- In a robot's hose retractor, a ring clamped to the hose takes the push of a coil spring. Design half of that ring; two make one.
- Hose: corrugated, 82 mm outside, valleys 3 mm deep every 9 mm. It must not slip or be crushed.
- Spring: round the hose, 102 mm outside, 6 mm wire, pushing along it with 107 to 330 N.
- The ring travels 400 mm in a smooth 116 mm barrel. At each side the barrel has a channel, 8 mm high and 128 mm across both, with a stop at the front; at the rear the barrel's end wall stops the ring. For about the first 180 mm of travel one side of the barrel is open, 102 mm high, to the tray where the hose's lines loop, and that side's channel begins only beyond it.
- The ring must not turn, and nothing may catch the spring.
- Fitted to the hose from the side, with hand tools.
- 1,200 halves a year.

Friction on a plastic hose is a poor way to hold 330 N, so four inside ribs lie in neighbouring valleys, 9 mm apart, and lock the ring by shape.

The body is a spool: a 3 mm shell with two flanges 115.4 mm across, which guide it in the 116 mm barrel. The spring rests on the front flange, and a short collar beyond it centres the coil's 90 mm inside.

Ears at both sides, 126 mm across, run in the channels. They keep the ring from turning, along the open stretch with one ear alone, and meet the front stops, so the front flange never does. At the rear the back flange comes to rest on the barrel's end wall under the spring's 107 N, with the ears still 2 mm short of the channel's end. Each half's ear is 3 mm thick; the pair, with the gap between them, measures 6.4 mm and fits the 8 mm height.

A square ear would catch where the barrel's open side ends. A twisted hose turns the ring until the other ear bears on its channel and the flanges take up their 0.3 mm of play; the free ear then stands 1.4 mm off centre, and its channel leaves 0.8 mm. So each ear's front edge has a 1.5 mm bevel, on the face away from the joint, to lead it in. The other 1.5 mm of the edge stays square, to meet the front stop.

The ears are also run into both flanges, out to 0.1 mm inside the flanges' rims. Otherwise slits 3 mm deep and from nothing to 1 mm wide would lie between them, too thin for the mould's steel. Beyond the rims the ears are 26 mm long, which sets the travel.

Both halves are alike. One side has a clearance hole and the other a screw pilot, so a single cavity makes the ring. A 0.4 mm gap between them lets the screws pull tight on the hose.

Glass-filled nylon suits moulding at this number, and the thin ribs stay stiff.

The part in FreeCAD (millimetres):

```python
"""Spring seat half."""

import math
import FreeCAD as App
import Part
from FreeCAD import Vector

HOSE_D = 82
VALLEY_DEPTH = 3  # the hose's corrugation
VALLEY_SEAT = (9, 18, 27, 36)  # places along the hose of the valleys that take a rib
RING_GAP, HEAD_ROOM = 0.2, 38

# moulded walls, with the inside radii of walls and of small ribs
WALL, RIB = 3, 2.6
DRAFT, HEAD_DRAFT = 1, 0.6
CORNER, ROOT = 1.3, 0.8

SCREW = (16, 50)
SEAT, PILOT, BOSS = 3.2, 11, 6.6
EARS = (26, 126)
BEVEL = 1.5
WEB = (29, 115.2)  # ends in the flanges, inside their rims
SECTION = [  # radius, place along the hose, rounding
    (41, -0.6), (57.7, 0.3), (57.7, 2), (44, 2.7, CORNER), (44, 28.7, CORNER), (57.7, 29.4), (57.7, 31.3),
    (44.3, 32, ROOT), (43.6, 45.6), (41, 46)]


def outline(points, z=0):
    """A closed wire through points (x, y) or (x, y, rounding radius)."""
    corners = [Vector(p[0], p[1], z) for p in points]
    count = len(points)
    starts, ends, arcs = [], [], []
    for i, p in enumerate(points):
        corner = corners[i]
        radius = p[2] if len(p) == 3 else 0
        if not radius:
            starts.append(corner)
            ends.append(corner)
            arcs.append(None)
            continue
        back = (corners[i - 1] - corner).normalize()
        ahead = (corners[(i + 1) % count] - corner).normalize()
        half_angle = back.getAngle(ahead) / 2
        reach = radius / math.tan(half_angle)
        start, end = corner + back * reach, corner + ahead * reach
        middle = corner + (back + ahead).normalize() * (radius / math.sin(half_angle) - radius)
        starts.append(start)
        ends.append(end)
        arcs.append(Part.Arc(start, middle, end).toShape())
    edges = []
    for i in range(count):
        if arcs[i]:
            edges.append(arcs[i])
        edges.append(Part.LineSegment(ends[i], starts[(i + 1) % count]).toShape())
    return Part.Wire(edges)


def panel(size, x, height, radius=0):
    """A drafted plate on z = 0, centred on x."""
    wires = []
    for z in (0, height):
        inset = z * math.tan(math.radians(DRAFT))
        a, b = size[0] / 2 - inset, size[1] / 2 - inset
        r = radius - inset if radius else 0
        wires.append(outline([(x - a, -b, r), (x + a, -b, r), (x + a, b, r), (x - a, b, r)], z))
    return Part.makeLoft(wires, True, True)


def hose_rib(x):
    """The points of a rib about x that lies in a valley of the hose."""
    r, half = HOSE_D / 2, RIB / 2
    tip = r - VALLEY_DEPTH + 0.3
    return [(r, x + half, ROOT), (tip, x + half - 0.2), (tip, x - half + 0.2), (r, x - half, ROOT)]


# the ears, which run in the barrel's channels
ears = panel(EARS, SCREW[0], SEAT, 1)
front, top = SCREW[0] + EARS[0] / 2 + 1, SEAT + 1  # the bevel's cutter stands 1 clear of the ears
bevel = Part.Face(Part.makePolygon([
    Vector(front, -EARS[1], top),
    Vector(front - BEVEL - 2, -EARS[1], top),
    Vector(front, -EARS[1], top - BEVEL - 2),
    Vector(front, -EARS[1], top),
])).extrude(Vector(0, 2 * EARS[1], 0))
ears = ears.cut(bevel)  # leads them into the channel

web = panel(WEB, SCREW[0], SEAT)  # runs the ears into the flanges, with no thin slits between

near = Vector(SCREW[0], SCREW[1], 0)
far = Vector(SCREW[0], -SCREW[1], 0)
boss = Part.makeCone(BOSS / 2, BOSS / 2 - PILOT * math.tan(math.radians(DRAFT)), PILOT, far)

# the ears end halfway into the barrel's wall
hose = Part.makeCylinder(HOSE_D / 2 + WALL / 2, 32, Vector(0, 0, 0), Vector(1, 0, 0))
sides = ears.fuse(web).fuse(boss).cut(hose)

# the barrel, with its flanges and ribs
section = list(SECTION)
for x in reversed(VALLEY_SEAT):
    section += hose_rib(x)
profile = Part.Face(outline([(p[1], p[0], *p[2:]) for p in section]))
barrel = profile.revolve(Vector(0, 0, 0), Vector(1, 0, 0), 180)
half = barrel.fuse(sides).removeSplitter()

# two like halves screw together: a clearance hole on one side, a pilot on the other
half = half.cut(Part.makeCylinder(3.2 / 2, SEAT, near))
head_depth = HEAD_ROOM - SEAT
half = half.cut(Part.makeCone(
    6.6 / 2 - head_depth * math.tan(math.radians(HEAD_DRAFT)), 6.6 / 2, head_depth, near + Vector(0, 0, SEAT)))
half = half.cut(Part.makeCylinder(2.3 / 2, PILOT, far))
half = half.cut(Part.makeBox(100, 200, 1 + RING_GAP, Vector(-20, -100, -1)))

result = half.removeSplitter()
Part.show(result)
```
